We need the inner end fitting of a folding drone arm: it holds the arm's tube, turns on the fold pin and is drawn shut by a latch. Datum: the tube's axis at the stop face; x outward along the arm, z up.

Requirements:
- Take a carbon tube, 40 mm outside and 36 mm inside, that starts at x = 10.
- Turn on two flanged bushes, 13 mm outside and 10 mm long with 1.5 mm flanges, on an upright axis at y = -37.5. The fork that takes them is 41.3 mm wide, and has a stop for the folded arm, at 128° in front and 133° at the rear. The fork's own sleeve, 47 mm across on the tube's axis, ends at the stop face.
- Give the latch's screw a hard button to pull on (8 mm head, 4 mm stem), its face at x = 34, z = 35.
- Carry an M8 x 1 sensor at x = 62 and a spring catch, screwed at x = 51, both on top. The foot of the shut latch lever rests there too, at x = 80.
- Let cables through the middle.
- Withstand 284 N of lift at x = 635, outdoors and wet.
- 40,000 a year.

Sleeve, knuckle and latch catch point in different directions, and at 40,000 a year die-cast A380 makes them in one piece, with machining only at the fits and threads.

The tube is bonded over 80 mm in a 40.3 mm bore. At the middle of the bond the moment is 284 N × 0.585 m = 166 N m, so the peak pressure is 6 × 166,000 / (40 × 80²) = 3.9 MPa. The sleeve's wall tapers from 3.2 to 2.3 mm toward its outer end, where the moment has passed into the tube. Two M4 screws from below pin the tube as well.

The knuckle is milled to 38 mm, which with two flanges makes 41 mm and leaves 0.3 mm in the fork. Its eye blends into the stop face with a 5 mm radius, but over the middle 24 mm of its height the blend's foot is cut away to clear the fork's sleeve. As drawn, this leaves a sharp inside corner up to 1.2 mm deep in the load path; before the die is made, the corner must get a 0.5 mm radius, for which the 0.8 mm gap round the sleeve has room. A sloping flank behind the eye meets the stop when the arm is folded. The cable bore is flared at the stop face.

The model, in CadQuery:

```python
"""Arm root B."""

import math
import cadquery as cq


def tan(degrees):
    return math.tan(math.radians(degrees))


PITCH = {3: 0.5, 4: 0.7}  # ISO 261 coarse threads
FINE_PITCH = {8: 1}
TUBE_D = 40
BOND_GAP = 0.3
STOCK = 0.5  # on machined faces of castings
PIN_Y = 37.5
EYE_R = 12
HINGE_BUSH_D = 13
KNUCKLE = 19
KNUCKLE_R = 5  # blends the knuckle's eye into the stop face
FLANK_FROM, FLANK_SLOPE = (4, EYE_R - 0.1), 27  # from the pin: the knuckle's flank, which stops the folded arm
SLEEVE_D, CABLE_BORE, ROOT_LENGTH, TUBE_START = 47, 36.5, 90, 10
ROOT_SCREW_X, ROOT_SCREW_SEAT = (30, 62), 26.5  # their tips pin the bonded tube
LOCK_SENSOR_X = 62
LOCK_SENSOR_D = 8
LATCH_PIVOT = (-15, 35)
CATCH_X = 34
LEVER_FOOT = 80
CATCH_RIB = 4.6
STRIKER_T = 2
STRIKER_STEM = (4, 5)
SAFETY_SCREW_X = 51


def drafted(y0, y1, z0, z1, radius, x0, x1, draft):
    """A rounded bar along x, narrowing from x0 toward x1."""
    amount = (x1 - x0) * tan(draft)
    near = cq.Sketch().rect(y1 - y0, z1 - z0).vertices().fillet(radius)
    far = cq.Sketch().rect(y1 - y0 - 2 * amount, z1 - z0 - 2 * amount).vertices().fillet(radius - amount)
    return (
        cq.Workplane("YZ", origin=(x0, (y0 + y1) / 2, (z0 + z1) / 2))
        .placeSketch(near, far.moved(cq.Location((0, 0, x1 - x0))))
        .loft(ruled=True)
    )


def boss(d, x0, x1, draft=0, z=0):
    """A round boss or core along x, d across at x0 and narrowing toward x1."""
    end = d / 2 - abs(x1 - x0) * tan(draft)
    return (
        cq.Workplane("XY", origin=(0, 0, z))
        .polyline([(x0, 0), (x0, d / 2), (x1, end), (x1, 0)])
        .close()
        .revolve(360, (0, 0, 0), (1, 0, 0))
    )


def drill(place, d, depth, pitch=None):
    """A machined hole along the place's z; a tapped one is drilled three pitches deeper than its thread."""
    profile = [(0, 0), (d / 2, 0), (d / 2, depth)]
    if pitch:
        profile += [((d - pitch) / 2, depth), ((d - pitch) / 2, depth + 3 * pitch)]
    radius, end = profile[-1]
    profile.append((0, end + radius / tan(59)))
    tool = cq.Workplane("XZ").polyline(profile).close().revolve(360, (0, 0, 0), (0, 1, 0))
    return tool.val().moved(place)


FORK_SLOT, FORK_CORNER = 13, 3.2  # the knuckle's faces are milled this far to each side of the pin; the cut's corner radius
CHEEK_FROM = PIN_Y - EYE_R - FORK_CORNER
ROOT_SCREW_FACE = cq.Location((0, 0, -ROOT_SCREW_SEAT), (0, 1, 0), -1)
ROOT_PAD = cq.Location((0, 0, ROOT_SCREW_SEAT), (0, 1, 0), 1)
ROOT_CORE_Z, ROOT_CORE_DEPTH = 24.5, 10  # lightens the foot of the catch

# The knuckle
heel_x, heel_y = FLANK_FROM[0], PIN_Y + FLANK_FROM[1]
neck_y = PIN_Y - EYE_R - 0.7
outline = (
    cq.Sketch()
    .polygon([
        (0, 11),
        (0, neck_y),
        (-EYE_R, PIN_Y - EYE_R + 3),
        (-EYE_R, PIN_Y + EYE_R - 0.3),
        (0, PIN_Y + EYE_R),
        (heel_x, heel_y),
        (heel_x + (heel_y - 11) / tan(FLANK_SLOPE), 11),
        (0, 11),
    ])
    .vertices("<X").fillet(EYE_R - 0.5).reset()
    .vertices(cq.selectors.NearestToPointSelector((0, neck_y, 0))).fillet(KNUCKLE_R).reset()
    .vertices(cq.selectors.NearestToPointSelector((heel_x, heel_y, 0))).fillet(EYE_R).reset()
)
side = (
    cq.Workplane("XZ")
    .polyline([(-14, KNUCKLE + 0.3), (0, KNUCKLE + 0.6), (82, KNUCKLE - 0.7),
               (82, 0.7 - KNUCKLE), (0, -KNUCKLE - 0.6), (-14, -KNUCKLE - 0.3)])
    .close()
    .extrude(55, both=True)
)
eye = cq.Workplane("XY").center(0, PIN_Y).circle(EYE_R - 1).extrude(25, both=True)
hollow = drafted(8, 55, 5.5 - KNUCKLE, KNUCKLE - 5.5, 1, 7, 82, draft=-1).cut(eye)
knuckle = (
    cq.Workplane("XY")
    .placeSketch(outline)
    .extrude(25, both=True)
    .intersect(side)
    .cut(hollow)
    .cut(boss(SLEEVE_D + 1.6, 0, -KNUCKLE_R, draft=-3))  # the blend clears the fork's sleeve
)

# The sleeve on the tube's inner end, with the knuckle, the latch's catch, and a pad for the safety catch and the lock sensor.
root = (
    boss(SLEEVE_D, 0, ROOT_LENGTH, draft=0.7)
    .union(knuckle)
    .union(drafted(-CATCH_RIB, CATCH_RIB, 20, LATCH_PIVOT[1] + 4.6, 2, 0, CATCH_X - STRIKER_T, draft=1))
    .union(drafted(-6.5, 6.5, -ROOT_SCREW_SEAT, -18, 1.8, 0, ROOT_SCREW_X[1] + 8, draft=1))
    .union(drafted(-8, 8, 17, ROOT_SCREW_SEAT, 1.9, 0, LEVER_FOOT + 6, draft=1))
    .cut(boss(CABLE_BORE, TUBE_START + STOCK, 0, draft=2))
    .cut(boss(CABLE_BORE + 5, 0, 5, draft=35))
    .cut(boss(4, 0, ROOT_CORE_DEPTH, draft=3, z=ROOT_CORE_Z))
    .cut(boss(TUBE_D + BOND_GAP, ROOT_LENGTH, TUBE_START))
    .cut(boss(TUBE_D + BOND_GAP + 1, ROOT_LENGTH, ROOT_LENGTH - 1, draft=45))
)

cheek_y = (CHEEK_FROM + 60) / 2
cheeks = (
    cq.Workplane("YZ")
    .pushPoints([(cheek_y, KNUCKLE + 4), (cheek_y, -KNUCKLE - 4)])
    .rect(60 - CHEEK_FROM, 8)
    .extrude(FORK_SLOT, both=True)
    .edges("|X")
    .fillet(FORK_CORNER)
)
root = root.cut(cheeks)

holes = [
    drill(cq.Location((0, PIN_Y, KNUCKLE), (1, 0, 0), 180), HINGE_BUSH_D, 2 * KNUCKLE + 2),
    drill(cq.Location((CATCH_X - STRIKER_T, 0, LATCH_PIVOT[1]), (0, 1, 0), -90), STRIKER_STEM[0], STRIKER_STEM[1] + 2),
    *[drill(ROOT_SCREW_FACE * cq.Location((x, 0, 0)), 4, 8, PITCH[4]) for x in ROOT_SCREW_X],
    drill(ROOT_PAD * cq.Location((SAFETY_SCREW_X, 0, 0), (1, 0, 0), 180), 3, 7, PITCH[3]),
    drill(ROOT_PAD * cq.Location((LOCK_SENSOR_X, 0, 0), (1, 0, 0), 180), LOCK_SENSOR_D, 8, FINE_PITCH[LOCK_SENSOR_D]),
]
for hole in holes:
    root = root.cut(hole)

result = root.mirror("XZ")
```
